- One of three feet on a folding stool for drummers; it must grip a bare stage and stay on the leg when pulled about.
- Leg: flat steel, 18 × 5 mm. Open, it comes down leaning 16.6° from upright, its lower end further out. The end is cut parallel to the floor.
- Datum: the middle of the leg's tip. A 5.2 mm hole goes through the flat 14 mm up the centre line.
- Two braces turn on a rivet 46 mm up; keep 10 mm clear of its centre.
- Load: up to 950 N, straight down.
- Fitted by hand, without glue or screws.
- 60,000 a year.

Rubber gives the grip, and pressing it in a shut mould with a side core for the slot suits the quantity.

The sole is sloped 16.6° from square to the leg's line, so it lies flat when the stool is open. The block grows from 31 mm wide at the top to 39 mm at the sole and is 22 mm thick. After the 3 mm edge rounding about 540 mm² stays flat on the floor, which makes 950/540 = 1.8 MPa. Under the steel tip there is 12.5 mm of rubber.

The slot is 17.2 × 4.2 mm, 0.8 mm under the leg each way, so it grips all round. Two pips, one on each face, spring into the leg's hole and keep the foot from pulling off. The top stops 14.5 mm below the brace rivet. Three grooves run round the upper part.

CAD program (CadQuery, mm):

```python
"""Foot. The origin is the centre of the brace rivet, 46 mm up the leg from the middle of its tip.
Y runs up the leg and X toward the outside of the stool."""

from math import asin, atan2, cos, degrees, radians, sin, tan
import cadquery as cq

pivot_r = 32
brace_r = 29
leg_w, leg_t, leg_bend, thigh, shank, ankle = 18, 5, 20, 94, 139, 41
leg_tip, catch_at, catch_h, foot_squeeze = 46, 32, 1, 0.4  # the leg's end in its foot
brace_len = 176
rivet_hole = 5.2
foot_top, foot_sole, foot_top_w, foot_sole_w, foot_top_slope = 14.5, 59, 31, 39, 10
foot_t, foot_edge, groove_w, groove_pitch, groove_first = 22, 3, 2.2, 5.5, 4.5


def polar(r, angle):
    return cq.Vector(r * cos(radians(angle)), r * sin(radians(angle)))


down = polar(1, -90 - leg_bend)
knee = polar(thigh, leg_bend - 90)
heel = knee + cq.Vector(0, -shank)
eye = heel + down * ankle
open_eye = degrees(asin((brace_r + brace_len - pivot_r) / eye.Length))
leg_swing = open_eye - degrees(atan2(eye.x, -eye.y))
sole_slope = leg_swing - leg_bend  # the sole lies flat when the legs are open


def lean(depth, angle):
    return depth * tan(radians(angle))


def foot_outline(inset=0):
    """The foot's side, hanging down from the leg's lower eye: inner top, heel, toe, outer top."""
    top, sole = foot_top_w / 2 - inset, foot_sole_w / 2 - inset
    return [(-top, lean(top, foot_top_slope) - foot_top), (-sole, lean(sole, sole_slope) - foot_sole),
            (sole, -lean(sole, sole_slope) - foot_sole), (top, -lean(top, foot_top_slope) - foot_top)]


def foot_block(inset, thickness, edge):
    return (
        cq.Workplane("XY")
        .polyline(foot_outline(inset)).close()
        .extrude(thickness / 2, both=True)
        .edges().fillet(edge)
    )


def foot_slot():  # tight on the leg's end, with two pips that spring into its last hole
    w, half = leg_w / 2 - foot_squeeze, leg_t / 2 - foot_squeeze
    slot = (
        cq.Workplane("XY")
        .polyline([(-w, 0), (-w, lean(w, sole_slope) - leg_tip), (w, -lean(w, sole_slope) - leg_tip), (w, 0)])
        .close()
        .extrude(half, both=True)
    )
    for side in (-1, 1):
        pip = cq.Solid.makeCone(
            rivet_hole / 2, rivet_hole / 2 - catch_h / 2, catch_h,
            cq.Vector(0, -catch_at, side * half), cq.Vector(0, 0, -side),
        )
        slot = slot.cut(cq.Workplane(obj=pip))
    return slot


# three grooves, deep at the edges, where a web crosses them
grooves = (
    cq.Workplane("XY", origin=(0, -foot_top, 0))
    .transformed(rotate=(0, 0, -foot_top_slope))
    .pushPoints([(0, -groove_first - groove_w / 2 - k * groove_pitch) for k in range(3)])
    .box(2 * foot_sole_w, groove_w, 2 * foot_t)
    .cut(foot_block(3, foot_t - 2, 1))
    .cut(foot_block(1, 4, 0.5))
)

foot = foot_block(0, foot_t, foot_edge).cut(grooves).cut(foot_slot())

result = foot
```
